A scrubbing robot carries 70 L of clean water in the piece that also forms its sides and tail and slides on from behind, over a 424 mm wide tank ending 402 mm behind the drive axle. From the floor under that axle, it stands on a plate at 175 mm (M6 screws 289 and 284 out, at 150 and 300 back), ends 5 mm under a head plate at 1,106 (M6 screws 262 and 249 out, at 40 ahead and 330 back), meets the front cover along a line from 170 ahead at the foot to 100 at the top, clears 200 mm wheels 243 to 307 out, holds a push handle on two posts 125 out at 1,008, and leaves fuses and hoses reachable through the tail from 600 to 840. It also takes an outlet (78 left, 205 up) and a level switch (162 right, 225 up), each in a 22 mm hole in the tail's inner skin, a 48 mm filler in the top (170 right, 478 back), a 25 mm drain port in the floor (282 right, 355 back), and M6 screws for a panel on the tail (145 out, at 571 and 845 up) and for a hose clip (221 right, 524 back, 1,072 up). Moulds take no inserts and no faces closer than three walls, but 18 mm threaded bosses and 50 mm ties can be spin-welded in; 500 a year.

Rotomoulding makes a closed hollow shell of this size with simple tools, and HDPE welds well. The body is a U in plan, open to the front. Its double wall is 62 mm thick with 6 mm skins, which leaves 50 mm for water. One mould half draws back and the core draws forward, helped by 2 degrees of draft.

Full, the foot sees about 0.09 bar, and large flat skins would bulge. They can't be pinched together in the mould, so twenty countersunk 50 mm holes in the inner skin take welded ties.

The handle's pull must not hang on a weld. Two tapered tunnels, from 22 to 35 mm, are moulded through both skins, so the posts bear in the wall itself and open no way for the water. The service opening of 230 × 294 mm is moulded through too, with a closed edge. On straight sides the HDPE would shrink onto the core's plug and grip it. So they have 2 degrees of draft, which over the 62 mm wall adds 2.2 mm a side and widens the opening to 234 × 298 mm at the inner skin.

An arch up to 236 mm clears the wheels. Countersunk holes seat the threaded bosses and the drain, and plain holes take outlet, level switch and filler.

The part in build123d (millimetres):

```python
"""Body. The grey body is the 70 L clean water tank."""

import math
from functools import cache
from build123d import *

def polar(centre, r, angle):
    return centre[0] + r * math.cos(math.radians(angle)), centre[1] + r * math.sin(math.radians(angle))


def facing(way, *points):
    """Places whose z points that way: where screw heads bear, and where units stand."""
    return [Pos(*p) * way for p in points]


def grid(dx, dy, z=0):
    return [Pos(sx * dx / 2, sy * dy / 2, z) for sx in (SIDES if dx else (0,)) for sy in (SIDES if dy else (0,))]


def each(outer, inner):
    """The inner pattern at every outer place."""
    return [a * b for a in outer for b in inner]


SIDES = (1, -1)
UP = Rot(0, 0, 0)
DOWN = Rot(180, 0, 0)
FRONT = Rot(90, 0, 0)
REAR = Rot(-90, 0, 180)
BASE_Z = 175
SHOULDER_Z = 1106
FOOT_HALF, SHOULDER_HALF = 330, 296
SEAM_Y = (-170, -100)
NOSE_Y = -480
TAIL_Y, TAIL_R = 490, 135
CONSOLE_OUT, CONSOLE_Z = 60, (880, SHOULDER_Z)  # the tail swells out under the screen
REAR_DRAFT = 2
TANK_T = 6
BODY_T = 62
BODY_R = 14
ARCH_Y, ARCH_Z = 72, 236
BODY_GAP = 5  # the moulded body's height strays by so much; two shims, picked to make twice this together, lie under and over the head plate
BODY_TOP = SHOULDER_Z - BODY_GAP
STAY_D = 50
STAY_L = BODY_T - TANK_T
STAY_X, STAY_Y, STAY_Z = 70, (30, 205), (335, 475, 635, 825)  # full, the skins bear 4 MPa and creep out by 2; a tip bears 0.2 MPa
PORT, PORT_Z, PORT_R = (230, 294), 708, 40  # the service opening through the tail
SUMP = (424, 396, 328)
SUMP_Y = 204
FULL_Z = 1070
DRAIN_Y = 550
CLIP_Z = 1072
CLIP_OUT = 31.5
FILLER_AT = (-170, 478)
FILLER_D = 48
PORT_D = 22
BOSS_D = 18
PROUD = 1.5
BOSS_CONE = 4
DRAIN_PORT_D = 25
WELL_Y = TAIL_Y - BODY_T
SUMP_FRONT = SUMP_Y - SUMP[1] / 2
SERVICE, SERVICE_T = (316, PORT[1] + 50), 2
SERVICE_Y = TAIL_Y + PROUD + SERVICE_T
HANDLE_Z = 1008
HANDLE_X = 125
TUNNEL_D = (22, 35)
TUNNEL_L = 104
OUTLET, CLEAN_LEVEL, SUMP_LEVEL = facing(FRONT, (78, WELL_Y, 205), (-162, WELL_Y, 225), (-60, SUMP_FRONT, FULL_Z))
SERVICE_SCREWS = each([Pos(0, SERVICE_Y, PORT_Z) * REAR], grid(SERVICE[0] - 26, PORT[1] - 20))


def bores(places, d, depth, above=0):
    """What a drill takes out at each place, down from its face."""
    return [p * Solid.make_cylinder(d / 2, depth + above, Plane.XY.offset(-depth)) for p in places]


def boss_seats(places, d):
    """The countersunk holes in a tank's skin that bosses are spun into."""
    return [p * turned((0, 1), (d + 2 * BOSS_CONE + 2, 1), (d, -BOSS_CONE), (d, -12), (0, -12)) for p in places]


def half_section(*corners):
    """A turned piece's section from its corners, each a diameter and a height."""
    return Face(Wire.make_polygon([(d / 2, 0, z) for d, z in corners]))


def outline(runs, z=0):
    """A closed outline from its +x half: lines by two points, arcs by three. The ends are joined across the middle."""
    flip = lambda run: [(-x, y) for x, y in run[::-1]]
    whole = [flip(runs[0])[:1] + runs[0], *runs[1:-1], runs[-1] + flip(runs[-1])[-1:], *(flip(run) for run in runs[-2:0:-1])]
    return Wire([(Edge.make_line if len(run) == 2 else Edge.make_three_point_arc)(*((x, y, z) for x, y in run)) for run in whole])


def creases(part):
    """The edges at which two faces meet at an angle."""
    sides = {}
    for face in part.faces():
        for edge in face.edges():
            sides.setdefault(edge, []).append(face.normal_at(edge @ 0.5))
    return [edge for edge, normals in sides.items() if len(normals) == 2 and normals[0].get_angle(normals[1]) > 10]


def rise(z):
    return (z - BASE_Z) / (SHOULDER_Z - BASE_Z)


def lean(z):
    """How far the skin stands in from its foot at height z."""
    return (FOOT_HALF - SHOULDER_HALF) * rise(z) ** 2


def seam(z):
    return SEAM_Y[0] + (SEAM_Y[1] - SEAM_Y[0]) * rise(z)


def tail(z):
    t = min(max((z - CONSOLE_Z[0]) / (CONSOLE_Z[1] - CONSOLE_Z[0]), 0), 1)
    return TAIL_Y + CONSOLE_OUT * t * t * (3 - 2 * t)


def flank(y, inset, draft):
    """Half the skin's width at y. It is widest at the seam, and narrows from there by the draft."""
    return FOOT_HALF + (y - sum(SEAM_Y) / 2) * math.tan(math.radians(draft)) - inset / math.cos(math.radians(draft))


def rear_runs(inset, start_y, back, r):
    """Flank and corner, from start_y back to the flat of the tail."""
    centre = (flank(back - r, inset + r, -REAR_DRAFT), back - r)
    corner = [polar(centre, r, a) for a in (REAR_DRAFT, 45, 90)]
    return [[(flank(start_y, inset, -REAR_DRAFT), start_y), corner[0]], corner, corner[2:]]


def body_section(z, wall):
    """The double wall in plan: a U that is open to the front."""
    inner = rear_runs(lean(z) + BODY_T - wall, seam(z) + wall, TAIL_Y - BODY_T + wall, TAIL_R - BODY_T + wall)
    outer = rear_runs(lean(z) + wall, seam(z) + wall, tail(z) - wall * math.hypot(1, tail(z + 0.5) - tail(z - 0.5)), TAIL_R - wall)
    r, y = BODY_R + 4 - wall, seam(z) + BODY_R + 4
    near = [polar((flank(y, lean(z) + BODY_T - wall - r, -REAR_DRAFT), y), r, a) for a in (180 + REAR_DRAFT, 225, 270)]
    far = [polar((flank(y, lean(z) + wall + r, -REAR_DRAFT), y), r, a) for a in (270, 315, REAR_DRAFT)]
    return outline([inner[2], inner[1][::-1], [inner[1][0], near[0]], near, [near[2], far[0]], far, [far[2], outer[1][0]], *outer[1:]], z)


def tunnel(wall=0):
    """The tapered pin that moulds a handle post's way through the tank."""
    d = lambda z: TUNNEL_D[0] + (TUNNEL_D[1] - TUNNEL_D[0]) * z / TUNNEL_L + 2 * wall
    return turned((0, -1), *[(d(z), z) for z in (-1, 2 * TUNNEL_L)], (0, 2 * TUNNEL_L))


@cache
def body_form(wall=0):
    """The grey body as a solid: its outside, or the water inside a wall."""
    low, high, count = BASE_Z + wall, BODY_TOP - wall, 28
    with BuildPart() as form:
        add(Solid.make_loft([body_section(low + (high - low) * k / count, wall) for k in range(count + 1)]))
        with BuildSketch(Plane.YZ):  # the wheel arch
            with BuildLine():
                r, top = (ARCH_Z - BASE_Z) / 2, ARCH_Z + wall
                crown = CenterArc((ARCH_Y - r, ARCH_Z - r), r + wall, 0, 90)
                heel = CenterArc((ARCH_Y + r, BASE_Z + r), r - wall, 180, 90)
                Polyline(crown @ 1, (NOSE_Y, top), (NOSE_Y, 0), (ARCH_Y + r, 0), heel @ 1)
            make_face()
        extrude(amount=2 * FOOT_HALF, both=True, mode=Mode.SUBTRACT)
        for y in (TAIL_Y + BODY_T, TAIL_Y - 2 * BODY_T):  # the service opening widens forward from the tail's face, so that the core's plug draws out
            grow = wall + (TAIL_Y - y) * math.tan(math.radians(REAR_DRAFT))
            with BuildSketch(Plane.XZ.offset(-y)), Locations((0, PORT_Z)):
                RectangleRounded(PORT[0] + 2 * grow, PORT[1] + 2 * grow, PORT_R + grow)
        loft(ruled=True, mode=Mode.SUBTRACT)
        add([place * tunnel(wall) for place in HANDLE_POSTS], mode=Mode.SUBTRACT)
        fillet(creases(form.part), BODY_R - wall)
    return form.part


BODY_FEET = facing(DOWN, *[(s * flank(y, BODY_T / 2, -REAR_DRAFT), y, BASE_Z) for y in (150, 300) for s in SIDES])
BODY_HEADS = facing(UP, *[(s * flank(y, lean(BODY_TOP) + BODY_T / 2, -REAR_DRAFT), y, BODY_TOP) for y in (-40, 330) for s in SIDES])
SERVICE_INSERTS = each(SERVICE_SCREWS, [Pos(0, 0, -SERVICE_T)])
HANDLE_POSTS = facing(REAR, *[(s * HANDLE_X, WELL_Y, HANDLE_Z) for s in SIDES])
CLIP_CORNER = Pos(-flank(tail(CLIP_Z) - TAIL_R, lean(CLIP_Z) + TAIL_R, -REAR_DRAFT), tail(CLIP_Z) - TAIL_R, CLIP_Z)
HOSE_CLIP = CLIP_CORNER * Rot(0, 0, math.degrees(math.acos((DRAIN_Y - CLIP_CORNER.position.Y) / (TAIL_R + PROUD + CLIP_OUT)))) * Pos(0, TAIL_R + PROUD) * REAR
BODY_INSERTS = BODY_FEET + BODY_HEADS + SERVICE_INSERTS + [HOSE_CLIP]
STAYS = [Plane((s * flank(y, lean(z) + TANK_T, -REAR_DRAFT), y, z), z_dir=(-s, -math.tan(math.radians(REAR_DRAFT)), lean(z - 0.5) - lean(z + 0.5))).location for s in SIDES for z in STAY_Z for y in STAY_Y]
STAYS += facing(FRONT, *[(s * STAY_X, TAIL_Y - TANK_T, z) for z in STAY_Z[:2] for s in SIDES])
DRAIN_COCK = Pos(-flank(TAIL_Y - TAIL_R, BODY_T / 2, -REAR_DRAFT), TAIL_Y - TAIL_R, BASE_Z) * Rot(0, 180, 0)  # in the clean tank's floor, behind the right flank's last screw
FILLER = Pos(*FILLER_AT, BODY_TOP)


def turned(*corners):
    with BuildPart() as piece:
        revolve(half_section(*corners), Axis.Z)
    return piece.part


def lifted(places, z):
    return each(places, [Pos(0, 0, z)])


with BuildPart() as body:
    add(body_form())
    holes = boss_seats(BODY_INSERTS, BOSS_D) + boss_seats([DRAIN_COCK], DRAIN_PORT_D) + bores([OUTLET, CLEAN_LEVEL], PORT_D, 10, 1) + bores([FILLER], FILLER_D, 10, 1)
    add(holes + boss_seats(lifted(STAYS, STAY_L), STAY_D), mode=Mode.SUBTRACT)
    add(body_form(TANK_T), mode=Mode.SUBTRACT)

result = body.part
```
